- Gives a small indoor robot its grip on smooth floors, running both ways.
- Two are needed a year.
- Outside: 42 mm across and 19 mm wide, set by the robot's ride height and wheel openings.
- Datum: the wheel's middle plane and axis; mm.
- Hub flange: radius 17.5, 1.4 thick, at the middle.
- Hub lugs: twelve on each side of the flange, out to ±4.1. They are 3.8 wide and reach radius 17.35 at the flange, 3.4 wide and radius 16.3 at their ends. The two rows are half a pitch apart.
- Beyond ±4.1 the hub is 13.4 in radius at most.
- Loads: 2 N on the floor; 0.16 N·m if the wheel jams.
- It must go on by hand, without glue.

Grip and a fit by hand both ask for a soft, stretchy material: black two-part silicone, cast round a loose core, in a mould of six segments between two end plates. The core forms the inner channel, the beads and the ribs. A plain two-piece mould parted at the crown would lock: the 0.8 mm groove there leaves a lip on each half, which stands 21 - 18.9 = 2.1 mm deep behind the tread blocks. So the plates come off, the segments draw outward, and the tyre is peeled off the core, with about the same stretch as it takes to go on the hub.

The inner channel has a radius of 17.35 mm, 0.15 mm under the flange, so the tyre sits stretched. Its beads close to 13.3 mm and hook 3 mm behind the ends of the lugs. To go on, a bead stretches from 13.3 to 17.5 mm, about 32 %.

Torque doesn't depend on friction. Twelve ribs a side, 3.6 mm wide, lie between the hub's lugs. At stall each of the 24 takes about 0.16 / 0.0162 / 24 = 0.4 N.

The tread has 18 broad blocks in each row, about 2 mm high over a wall of about 1.5 mm at its thinnest. One row is the other turned round, so the tyre runs alike both ways.

The part in build123d (millimetres):

```python
"""Tyre."""

from build123d import *

TYRE_R, TYRE_W = 21, 19
CARCASS_R, SHOULDER_R, SIDEWALL_R = 18.9, 18.4, 14.7
TREAD_LUGS, TREAD_TURN, LUG_STAGGER = 18, 8, -6  # blocks on each side; the far row is the near one turned round
LUG_W, LUG_BOW, LUG_BOW_Z, LUG_HOOK = 4.7, 1.4, 4.6, 2  # a block bows out from the shoulder, and its inner end hooks back
LUG_FLAT, LUG_SHOULDER = 5, 7  # its top is level this far from the crown, then falls on this radius
LUG_NOSE, LUG_TIP, LUG_EDGE = 3, 0.9, 0.6
CROWN_GROOVE = 0.8
HUB_R = 17.5
HUB_BAND_R = 13.4
RIM_W = 8.2
HUB_LIP = 1.9
HUB_FLANGE = 1.4
HUB_TEETH = 12
TYRE_STRETCH = 0.15
TYRE_RIB_R, TYRE_RIB_W = 15, 3.6
WHEEL_TURN = -33


def outline(*points):
    with BuildLine() as line:
        Polyline(*points, close=True)
    return Face(line.wire())


def tyre_room():
    """Half section of the room inside the tyre: the channel for the hub's rim, and the funnel of each sidewall."""
    half, rim, channel, bead = TYRE_W / 2, RIM_W / 2, HUB_R - TYRE_STRETCH, HUB_BAND_R - 0.1
    upper = [(channel, HUB_FLANGE / 2), (HUB_R - 1.1, rim), (bead, rim), (bead, rim + HUB_LIP - 0.4), (SIDEWALL_R, half), (0, half)]
    return outline(*upper, *[(r, -z) for r, z in upper[::-1]])


def tread_lug():
    """One broad, rounded block of the tread. It stands on the +y side and runs from the crown to the shoulder at +z."""
    half, side = TYRE_W / 2, LUG_W / 2
    spine = [(LUG_BOW / 2, half + 0.5), (-LUG_BOW / 2, LUG_BOW_Z), (LUG_HOOK - LUG_BOW / 2, CROWN_GROOVE / 2)]
    with BuildPart() as lug:
        with BuildSketch(Plane.XZ.offset(-SIDEWALL_R)) as plan:
            with BuildLine():
                for way in (side, -side):
                    ThreePointArc(*[(x + way, z) for x, z in spine])
                for x, z in (spine[0], spine[-1]):
                    Line((x - side, z), (x + side, z))
            make_face()
            for corner, radius in ((-1, LUG_TIP), (0, LUG_NOSE)):
                fillet(plan.vertices().group_by(Axis.Y)[0].sort_by(Axis.X)[corner], radius)
        extrude(amount=-TYRE_R)
        with BuildSketch(Plane.XZ):
            with BuildLine():
                shoulder = CenterArc((TYRE_R - LUG_SHOULDER, LUG_FLAT), LUG_SHOULDER, 0, 90)
                Polyline(shoulder @ 1, (TYRE_R - LUG_SHOULDER, 0), (TYRE_R, 0), shoulder @ 0)
            make_face()
        revolve(axis=Axis.Z, mode=Mode.INTERSECT)
        flanks = lug.faces().filter_by(lambda f: abs(f.normal_at().Y) < 0.01 and f.center().Z < half)
        fillet([e for e in flanks.edges() if min(v.Y for v in e.vertices()) > SIDEWALL_R + 1], LUG_EDGE)
        split(bisect_by=Plane.XY.offset(half), keep=Keep.BOTTOM)
    return lug.part


half, lug = TYRE_W / 2, tread_lug()
with BuildPart() as tyre:
    with BuildSketch(Plane.XZ):
        with BuildLine():
            Polyline((SHOULDER_R, half), (0, half), (0, -half), (SHOULDER_R, -half))
            ThreePointArc((SHOULDER_R, -half), (CARCASS_R, 0), (SHOULDER_R, half))
        make_face()
    revolve(axis=Axis.Z)
    with PolarLocations(0, TREAD_LUGS, TREAD_TURN):
        add(lug)
    with PolarLocations(0, TREAD_LUGS, TREAD_TURN + LUG_STAGGER):
        add(lug, rotation=(0, 180, 0))
    with BuildSketch(Plane.XZ):
        add(tyre_room())
    revolve(axis=Axis.Z, mode=Mode.SUBTRACT)
    # Ribs lie between the hub's lugs and take the torque
    for side, start in ((-1, 180 / HUB_TEETH), (1, 0)):
        with BuildSketch(Plane.XY.offset(side * (HUB_FLANGE / 2 + 0.2))), PolarLocations(TYRE_RIB_R, HUB_TEETH, WHEEL_TURN + start):
            Rectangle(HUB_R - TYRE_RIB_R, TYRE_RIB_W, align=(Align.MIN, Align.CENTER))
        extrude(amount=side * RIM_W / 2)

result = tyre.part
```
